Needed: the plate that joins a ball nut to a block of 96 pistons. Origin: the column's front plane, at the plate's lower edge; x right, y back, z up, mm.

- Piston block: face y -7; M4 bolts at x ±59, z 6 and 32; 3 mm dowels at z 20.
- Column: front at y 0 beyond x ±54, recessed between.
- Two guide carriages, 20 wide, x ±42, face y 6; M3 at x ±34.5 and ±49.5, z 11 and 27.
- Ball nut: axis x 0, y 8.5; body 14, flange 27 x 18 x 4, four M3 on a 21 circle, 30° off x.
- From below, M6 stop screw at x 25, y 10.
- M4 sensor flag, set from above, at x -26, y 2.5; 4 mm wire tube at y 14.5.
- Springs begin at y 21. Nothing may stand above z 38.

The pistons load it with 630 N at y -43. Yearly: 200.

Pistons and screw pull 51.5 mm apart, so 630 N makes a moment of 32 N m, which the plate must hand to the guides. A stiff stepped block does that; I mill it from aluminium 6061-T6, 38 mm high.

It has three steps. Ears 132 mm wide take the piston block and stop 0.5 mm short of the column. A body 105 mm wide runs in the recess and meets the carriages at y 6. A boss 63.9 mm wide fits between the carriages with 0.05 mm a side, so its edges set their line. It ends at y 19, 2 mm before the springs.

The nut's flange sits in a bay 7.5 mm deep. Flange and screw heads then take 7 mm and stay below the top. Carriage screws are counterbored, since the piston block covers them. The flag's hole is threaded only in its lower 12 mm and is clear above, so a long set screw can be adjusted from the top.

The part in build123d (millimetres):

```python
"""Drive plate."""

from math import cos, radians, sin
from build123d import *

PITCH = {2: 0.4, 2.5: 0.45, 3: 0.5, 4: 0.7, 5: 0.8, 6: 1, 8: 1.25}
CLEAR = {2: 2.4, 2.5: 2.9, 3: 3.4, 4: 4.5, 5: 5.5}
SINK = {2: 4.2, 2.5: 5, 3: 6, 4: 7.5, 5: 9}
SIDES = (-1, 1)


def pairs(x, *ys):
    """Places to the left and right of the middle."""
    return [(s * x, y) for y in ys for s in SIDES]


def row(pitch, count, middle=0):
    return [middle + pitch * (k - (count - 1) / 2) for k in range(count)]


DRIVE_RAIL = dict(l=95, w=9, h=6.5, pitch=20, n=5, m=3, sink=3.5, top=10, gap=2, cw=20, cl=39.9, bx=16, by=15, deep=3)
EDGE_PLAY = 0.1  # the upright rails and their carriages lie against milled edges
DOWEL_TIGHT = 2.98
HEAD_W = 132
HEAD_BACK = 43
UPPER_H = 38
UPPER_BACK = 36
BOLT_X = 59
UPPER_BOLTS = pairs(BOLT_X, 6, UPPER_H - 6)
HEAD_DOWELS = pairs(BOLT_X, 20)
LEDGE_Y = 16
DRIVE_X = 42
SENSOR_X = -26
BEAM_OUT = 10.5
NICHE_DEEP = 13
FLAG_AT = (SENSOR_X, NICHE_DEEP - BEAM_OUT)
FLAG_TAP = 12
SCREW_Y = 8.5
NUT_BORE = 14.5
NUT_TAP = 8
NUT_CIRCLE = 21
NUT_ANGLE = radians(30)
NUT_HOLES = pairs(NUT_CIRCLE / 2 * cos(NUT_ANGLE), *row(NUT_CIRCLE * sin(NUT_ANGLE), 2, SCREW_Y))
NUT_SEAT, NUT_BAY_W, NUT_BAY_Y, NUT_BAY_R = UPPER_H - 7.5, 28, -1, 5  # sunk, so that flange and screw heads stay below z 38
DRIVE_FRONT, DRIVE_EAR, DRIVE_W, BOSS_Y, DRIVE_SINK = UPPER_BACK - HEAD_BACK, -0.5, 105, 19, 3.5
BOSS_W = 2 * DRIVE_X - DRIVE_RAIL["cw"] - EDGE_PLAY
DRIVE_BACK = LEDGE_Y - DRIVE_RAIL["top"]
DRIVE_SCREWS = [p for x in row(DRIVE_RAIL["by"], 2, DRIVE_X) for p in pairs(x, *row(DRIVE_RAIL["bx"], 2, UPPER_H / 2))]
STOP_AT = (25, 10)
STOP_TAP = 13
WIRE_AT = (SENSOR_X, 14.5)
WIRE_WAY = 5
UP = (0, 0, 1)
DOWNWARD = (0, 0, -1)
FRONT = (0, -1, 0)
ON, UNDER = (Align.CENTER, Align.CENTER, Align.MIN), (Align.CENTER, Align.CENTER, Align.MAX)


def at(x, y, z, out=UP):
    return Location(Plane((x, y, z), z_dir=out))


def flat(points, z, out=UP):
    """Places (x, y) on a level face."""
    return [at(x, y, z, out) for x, y in points]


def upright(points, y, out=FRONT):
    """Places (x, z) on a front or back face."""
    return [at(x, y, z, out) for x, z in points]


def drill(places, d, deep):
    with Locations(*places):
        Cylinder(d / 2, deep, align=UNDER, mode=Mode.SUBTRACT)


def core_deep(m, deep):
    return deep + 2 * PITCH[m]


def tap(places, m, deep):
    drill(places, m - PITCH[m], core_deep(m, deep))
    drill(places, m, deep)


def counterbore(places, m, sink, through):
    drill(places, CLEAR[m], through)
    drill(places, SINK[m], sink)


def box(w, y0, y1, z0, z1, x=0, mode=Mode.ADD):
    with Locations((x, (y0 + y1) / 2, z0)):
        Box(w, y1 - y0, z1 - z0, align=ON, mode=mode)


with BuildPart() as plate:
    for width, back in ((HEAD_W, DRIVE_EAR), (DRIVE_W, DRIVE_BACK), (BOSS_W, BOSS_Y)):
        box(width, DRIVE_FRONT, back, 0, UPPER_H)
    drill(upright(UPPER_BOLTS, DRIVE_FRONT), 4, DRIVE_EAR - DRIVE_FRONT)
    counterbore(upright(DRIVE_SCREWS, DRIVE_FRONT), 3, DRIVE_SINK, DRIVE_BACK - DRIVE_FRONT)
    drill(flat([(0, SCREW_Y)], UPPER_H), NUT_BORE, UPPER_H)
    with BuildSketch(Plane.XY.offset(NUT_SEAT)):
        with Locations((0, NUT_BAY_Y)):
            RectangleRounded(NUT_BAY_W, NUT_BAY_W, NUT_BAY_R, align=(Align.CENTER, Align.MIN))
    extrude(amount=UPPER_H, mode=Mode.SUBTRACT)
    tap(flat(NUT_HOLES, NUT_SEAT), 3, NUT_TAP)
    drill(upright(HEAD_DOWELS, DRIVE_FRONT), DOWEL_TIGHT, DRIVE_EAR - DRIVE_FRONT)
    drill(flat([WIRE_AT], UPPER_H), WIRE_WAY, UPPER_H)
    drill(flat([FLAG_AT], UPPER_H), CLEAR[4], UPPER_H - FLAG_TAP)
    drill(flat([FLAG_AT], FLAG_TAP), 4, FLAG_TAP)
    tap(flat([STOP_AT], 0, DOWNWARD), 6, STOP_TAP)

result = plate.part
```
